Background: a switch panel is screwed to a boat's console over a hole that the installer cuts. Jets of water (IP66) must not get behind it.

Requirements, measured from the panel's centre with y up:

- Seal between the console and the panel's flat back, 237 x 108 mm with 6.5 mm corners.
- Let through the parts behind the panel, which reach x = ±103.3 mm and from y = −35.2 to +36.7 mm.
- Six tapping screws of 4.2 mm pass at x = 0 and ±108, y = ±43.5; water must not follow their threads.
- Take up small unevenness of the console under the pull of these screws alone.
- Stay in place on the panel until it is mounted.
- 10,000 a year.

Six small screws cannot squeeze solid rubber along the whole border, so the gasket is soft closed-cell EPDM foam, 2 mm thick. Tightened to about 1.35 mm it is squeezed by a third. Adhesive on one face holds it to the panel until then.

The outline follows the panel. The opening is 211 x 76 mm with 3 mm corners: it clears the parts behind by 2.2 mm at the sides and 1.3 mm at the top, and leaves a sealing band 13 mm wide at the sides and 16 mm above and below.

The screw holes are only 3.2 mm, smaller than the 4.2 mm thread, so that the foam hugs the thread's root. All edges are plain cuts with webs over 3 mm, which suits a steel-rule die.

The model, in CadQuery:

```python
"""Gasket."""

import cadquery as cq

PLATE_W, PLATE_H, PLATE_R = 237, 108, 6.5
SCREW_X, SCREW_Y = 108, 43.5
SCREWS = [(x, y) for y in (SCREW_Y, -SCREW_Y) for x in (-SCREW_X, 0, SCREW_X)]
GASKET_T, OPENING_W, OPENING_H, OPENING_R = 2, 211, 76, 3  # the screws squeeze it to 1.35 on the console
GASKET_HOLE = 3.2  # hugs the root of the screw's thread

opening = (
    cq.Workplane("XY")
    .rect(OPENING_W, OPENING_H)
    .extrude(GASKET_T)
    .edges("|Z")
    .fillet(OPENING_R)
)

gasket = (
    cq.Workplane("XY")
    .rect(PLATE_W, PLATE_H)
    .extrude(GASKET_T)
    .edges("|Z")
    .fillet(PLATE_R)
    .cut(opening)
    .faces(">Z")
    .workplane()
    .pushPoints(SCREWS)
    .hole(GASKET_HOLE)
)

result = gasket
```
